Closing a 250 V plug behind its terminals, this part hooks the socket's lid and carries the cable entry. Positions count from the plug's mouth. The front housing enters with a 44 mm spigot ending at 48.3 mm, whose 40 mm bore widens to 41 mm over the last 3 mm. Its three lugs, 24° long and 24 mm from the axis, lie at 44.6 to 47.6 and end at 90°, 210° and 330° from the key after a 35° closing turn. A nib on it starts 10.5 mm beside the key's plane. Pin barrels of 8, 8 and 9 mm on a 17.5 mm circle end at 61 and push back with 50 N each. The lid needs a square face at 77 to 78, 29 to 31 mm out, opposite the key. A 36 × 2 nut pulls with 80 N and presses a 29 mm collet ring forward onto a seat at 71.5. It must open only with a tool. Make 200,000 yearly, with two mould slides at most.

Two mould halves, two cores and two slides form this part in PA6 V0. Windows through the collar shape the ledges from outside: the halves make two, a slide the third. The ledges stand 0.04 mm tight on the lugs, so the turn draws the spigot onto a tapered lip that keeps splashes out.

The second slide frees a tongue 16 mm long and about 2.2 mm thick. Its tooth drops behind the nib and bars the turn back. A notch in its tip takes a small screwdriver.

A ring 22.4 mm inside and 1.7 mm thick starts at 61.3 mm, just behind the barrels, and stops the pins. The collet's seat lies behind it, with six pointed ribs that keep the collet from turning.

The lid lug is 6 mm wide with its rear face at 77.3 mm. It is hollowed from both sides to a 2 mm web, which avoids a thick lump on the wall.

CAD program (CadQuery, mm):

```python
"""Rear housing."""

import cadquery as cq
from math import asin, cos, degrees, radians, sin, tan

DRAFT, PLAY, WALL = 0.6, 0.2, 2.1
HOOK_Z, HOOK_R, HOOK_W = 77.3, 31, 6  # the lug behind which the socket's lid falls
SPIGOT_R, SPIGOT_BORE_R = 22, 20
LUGS, STOP_ANGLE, WINDOW_ARC, WINDOW_Z, WINDOW_END = 3, 90, 44, 44, 48.3
LUG_Z = 44.6
LUG_R = 24
LUG_ARC = 24
LUG_PLAY_ARC = 0.3
LOCK_TURN = 35
LOCK_GRIP = 0.04  # locked, the ledges press on the lugs and wedge the spigot on its lip by this much
LEDGE_Z, LEDGE_R, LEDGE_ARC, RAMP_ARC, STOP_ARC = LUG_Z + LOCK_GRIP, SPIGOT_R + PLAY, 27, 15, 5
LIP_H, LIP_R = 3, 20.5  # the tapered lip that closes the spigot's mouth against splashes
CATCH_ROOT, CATCH_TIP, CATCH_END, CATCH_SLIT = -6, 10, 47.3, 1  # a tongue in the collar, in line with the key
CATCH_BITE = 1
PRY_X, PRY_H, PRY_DEPTH, PRY_W = 21.8, 1.3, 1.5, 4  # notch for a 0.5 x 3 blade, just above the nib
KEY_RIB_ARC = 94  # from a stop back to the rib that bars the nib, so that the halves join one way only
COLLAR_Z, COLLAR_END, COLLAR_R, COLLAR_EDGE = 40.4, 50.5, 26.5, 0.7
CHAMBER_END, CHAMBER_R, WAIST_R = 60.7, 20.4, 17.1
GROOVES, GROOVE_Z, GROOVE_PITCH, GROOVE_R, GROOVE_DEPTH = 3, 69, 7, 3, 0.4
HOOK_RIM, HOOK_CAP_L, HOOK_WEB, HOOK_FOOT_Z = 1.8, 4.6, 2, 58
GUARD_Z, GUARD_END, GUARD_R = 101.3, 104.5, 20.6
BACKSTOP_Z, BACKSTOP_R, BACKSTOP_T = 61.3, 11.2, 1.7  # a ring close behind the barrels takes the push of plugging in
SEAT_Z, TAIL_BORE_R = 71.5, 14.7
THREAD_D = 36
TAIL_END = 121
RIB_R, RIB_W, RIB_H = 13.6, 1.4, 8  # pointed keys for the collet
FINGERS = 6
STOPS = [STOP_ANGLE + i * 360 // LUGS for i in range(LUGS)]


def lean(height, draft=DRAFT):
    """What the draft adds over a height."""
    return height * tan(radians(draft))


def section(*corners):
    """A sketch through corners (r, z), or (r, z, radius) where they are rounded."""
    points = [c[:2] for c in corners]
    sketch = cq.Sketch().polygon(points + points[:1])
    for r, z, radius in (c for c in corners if len(c) == 3):
        sketch = sketch.reset().vertices(cq.selectors.NearestToPointSelector((r, z, 0))).fillet(radius)
    return sketch.reset()


def drafted(wire, height, draft, plane):
    """A prism on a plane, up or down from it, that narrows by the draft."""
    end = wire.offset2D(-lean(abs(height), draft), "intersection")[0].translate(cq.Vector(0, 0, height))
    return cq.Workplane(obj=cq.Solid.makeLoft([wire, end]).moved(plane.location))


def turned(angle, r):
    return r * cos(radians(angle)), r * sin(radians(angle))


def facing(angle, r=0, z=0):
    """The plane that looks outward at an angle: its x runs round the plug, its y along it."""
    return cq.Plane(origin=(*turned(angle, r), z), xDir=(*turned(angle + 90, 1), 0), normal=(*turned(angle, 1), 0))


def sector(start, arc):
    """The corners of a slice that reaches from the axis to beyond the collar."""
    return [(0, 0), turned(start, 2 * COLLAR_R), turned(start + arc, 2 * COLLAR_R)]


def spigot():
    return cq.Workplane("XY").circle(SPIGOT_R).extrude(COLLAR_END)


def window(stop):
    """The opening behind a ledge, with the ledge's ramp, up to its stop. It is cut square to the mould's parting, or along it where it crosses it."""
    look = 90 * round((stop - WINDOW_ARC / 2) / 90)
    start, foot, top, end = (r * sin(radians(stop - arc - look)) for r, arc in
                             ((COLLAR_R, WINDOW_ARC), (LUG_R, LEDGE_ARC), (LUG_R, LEDGE_ARC - RAMP_ARC), (COLLAR_R, -STOP_ARC)))
    opening = (
        cq.Workplane(facing(look))
        .polyline([(start, WINDOW_END), (start, WINDOW_Z), (foot, WINDOW_Z), (top, LEDGE_Z), (end, LEDGE_Z), (end, WINDOW_END)])
        .close()
        .extrude(3 * COLLAR_R)
    )
    before_stop = cq.Workplane(facing(stop - 90)).rect(8 * COLLAR_R, 8 * COLLAR_R).extrude(4 * COLLAR_R)
    return opening.intersect(before_stop).cut(spigot())


def catch_slit():
    """The L-shaped slit that frees the catch."""
    tip = CATCH_TIP + 2 * CATCH_SLIT
    return (
        cq.Workplane("YZ")
        .polyline([(CATCH_ROOT, WINDOW_END), (CATCH_ROOT, CATCH_END), (CATCH_TIP, CATCH_END), (CATCH_TIP, COLLAR_Z), (tip, COLLAR_Z), (tip, WINDOW_END)])
        .close()
        .extrude(3 * COLLAR_R)
        .cut(spigot())
    )


def pry_notch():
    """A notch in the catch's tip and a flat on the collar before it: a blade goes in along the flat and, rocked on its edge, lifts the catch by the notch's roof."""
    bottom, roof, out = CATCH_TIP - PRY_DEPTH, PRY_X + PRY_H, CATCH_TIP + 6
    return (
        cq.Workplane("XY", origin=(0, 0, COLLAR_Z + PRY_W))
        .polyline([(PRY_X + 0.4, bottom), (roof, bottom), (roof, CATCH_TIP), (COLLAR_R, CATCH_TIP), (COLLAR_R, out), (PRY_X, out), (PRY_X, CATCH_TIP)])
        .close()
        .extrude(-COLLAR_Z)
    )


def lid_hook():
    """A rimmed gusset opposite the key: a ramp in front for the socket's lid, a square face behind."""
    root, sunk, cap_z = 2 - WAIST_R, 4 - WAIST_R, HOOK_Z - HOOK_CAP_L
    outline = section((root, HOOK_FOOT_Z), (root, HOOK_Z), (-HOOK_R, HOOK_Z, 0.7), (-HOOK_R, cap_z, 0.7))
    hollow = section((sunk, HOOK_Z - HOOK_RIM), (HOOK_RIM - HOOK_R, HOOK_Z - HOOK_RIM, 0.4), (HOOK_RIM - HOOK_R, cap_z + 0.8, 0.4),
                     (sunk, HOOK_FOOT_Z + 0.6))
    recess = drafted(hollow.wires().val(), -(HOOK_W - HOOK_WEB) / 2, 2 * DRAFT, cq.Plane.XZ(origin=(0, -HOOK_W / 2, 0)))
    half = drafted(outline.wires().val(), HOOK_W / 2, 2 * DRAFT, cq.Plane.XZ()).faces("<Y").edges().fillet(0.4).cut(recess)
    return half.mirror("XZ", union=True)


bore_r, lip_z, depth = LUG_R + PLAY, WINDOW_END - LIP_H, WINDOW_END - COLLAR_Z
chamber_bore, waist_bore, thread_r = CHAMBER_R - WALL, WAIST_R - WALL, THREAD_D / 2
backstop_out, backstop_lean = BACKSTOP_R + BACKSTOP_T, lean(SEAT_Z - BACKSTOP_Z)
tooth_r = LUG_R - CATCH_BITE - PLAY / 2
tooth_arc = degrees(asin(CATCH_TIP / tooth_r))

housing = cq.Workplane("XZ").placeSketch(section(
    (0, COLLAR_Z), (COLLAR_R, COLLAR_Z, 0.5), (COLLAR_R, COLLAR_END, COLLAR_EDGE), (CHAMBER_R, COLLAR_END + 0.2, 0.5), (CHAMBER_R, CHAMBER_END, 1.2),
    (WAIST_R, CHAMBER_END + 1.5, 1), (WAIST_R, GUARD_Z - 0.2, 1), (GUARD_R, GUARD_Z, 1), (GUARD_R, GUARD_END - 0.1, 0.3), (thread_r, GUARD_END, 0.5),
    (thread_r, TAIL_END - 1), (thread_r - 1, TAIL_END), (0, TAIL_END))).revolve(360, (0, 0, 0), (0, 1, 0))
grooves = (
    cq.Workplane("XZ")
    .pushPoints([(WAIST_R - GROOVE_DEPTH + GROOVE_R, GROOVE_Z + i * GROOVE_PITCH) for i in range(GROOVES)])
    .circle(GROOVE_R)
    .revolve(360, (0, 0, 0), (0, 1, 0))
)
housing = housing.cut(grooves).union(lid_hook())

bore = cq.Workplane("XZ").placeSketch(section(  # lip, chamber, the backstop that stands on the collet's seat, and tail
    (0, COLLAR_Z), (bore_r + lean(depth), COLLAR_Z), (bore_r, WINDOW_END), (LIP_R + LOCK_GRIP, WINDOW_END), (SPIGOT_BORE_R + LOCK_GRIP, lip_z, 0.5),
    (chamber_bore, lip_z, 0.3), (chamber_bore - lean(CHAMBER_END - lip_z), CHAMBER_END - 1.4, 0.5), (waist_bore, CHAMBER_END + 0.2, 1.5),
    (waist_bore - lean(SEAT_Z - CHAMBER_END), SEAT_Z - WALL, 0.5), (backstop_out + backstop_lean, SEAT_Z - WALL, 0.5), (backstop_out, BACKSTOP_Z, 0.3),
    (BACKSTOP_R, BACKSTOP_Z, 0.3), (BACKSTOP_R + backstop_lean, SEAT_Z, 0.4), (TAIL_BORE_R, SEAT_Z, 0.15),
    (TAIL_BORE_R + lean(TAIL_END - SEAT_Z), TAIL_END), (0, TAIL_END))).revolve(360, (0, 0, 0), (0, 1, 0))
housing = housing.cut(bore)

# ledges and their stops
slices = [(stop - LEDGE_ARC, LEDGE_ARC + STOP_ARC) for stop in STOPS]
for stop in STOPS[1:]:  # away from the catch: a stop for opening, and the rib that bars the nib
    slices.append((stop - LUG_ARC - LOCK_TURN - LUG_PLAY_ARC - STOP_ARC, STOP_ARC))
    slices.append((stop - KEY_RIB_ARC, STOP_ARC))
ledge_h = depth - 0.5
ring = (
    cq.Workplane("XZ")
    .polyline([(LEDGE_R, WINDOW_END), (bore_r + 1, WINDOW_END), (bore_r + 1, WINDOW_END - ledge_h), (LEDGE_R + lean(ledge_h), WINDOW_END - ledge_h)])
    .close()
    .revolve(360, (0, 0, 0), (0, 1, 0))
)
for start, arc in slices:
    outline = cq.Wire.makePolygon([cq.Vector(x, y, WINDOW_END) for x, y in sector(start, arc)], close=True)
    # moving the slice outward as it goes down drafts both its sides
    shift = turned(start + arc / 2, lean(ledge_h) / sin(radians(arc / 2)))
    wedge = cq.Solid.extrudeLinear(outline, [], cq.Vector(*shift, -ledge_h))
    housing = housing.union(cq.Workplane(obj=wedge).intersect(ring))

# the catch's tooth: a long ramp, which the slit cuts off square
tooth_h = CATCH_END - COLLAR_Z - 0.5
ramp = cq.Edge.makeThreePointArc(
    *(cq.Vector(*turned(tooth_arc * k, bore_r + 0.1 - (bore_r + 0.1 - tooth_r) * k), 0) for k in (0, 0.5, 1.05))
)
ramp_r, ramp_center = ramp.radius(), ramp.arcCenter()
ramp_cone = cq.Solid.makeCone(
    ramp_r + lean(tooth_h), ramp_r, tooth_h, cq.Vector(ramp_center.x, ramp_center.y, CATCH_END - tooth_h), cq.Vector(0, 0, 1)
)
tooth = (
    cq.Workplane("XY", origin=(0, 0, CATCH_END))
    .polyline([(0, 0), (bore_r + 1, 0), turned(tooth_arc * 1.05, bore_r + 1)])
    .close()
    .extrude(-tooth_h)
    .cut(cq.Workplane(obj=ramp_cone))
)
housing = housing.union(tooth)

housing = housing.cut(catch_slit()).cut(pry_notch())
for stop in STOPS:
    housing = housing.cut(window(stop))

for i in range(FINGERS):  # ribs that key the collet
    shoulder = RIB_W / 2 - lean(RIB_H - 2)
    rib = (
        cq.Workplane(facing(360 / FINGERS * i, RIB_R, SEAT_Z))
        .polyline([(-RIB_W / 2, 0), (RIB_W / 2, 0), (shoulder, RIB_H - 2), (0.3, RIB_H), (-0.3, RIB_H), (-shoulder, RIB_H - 2)])
        .close()
        .extrude(WALL)
    )
    housing = housing.union(rib)

result = housing
```
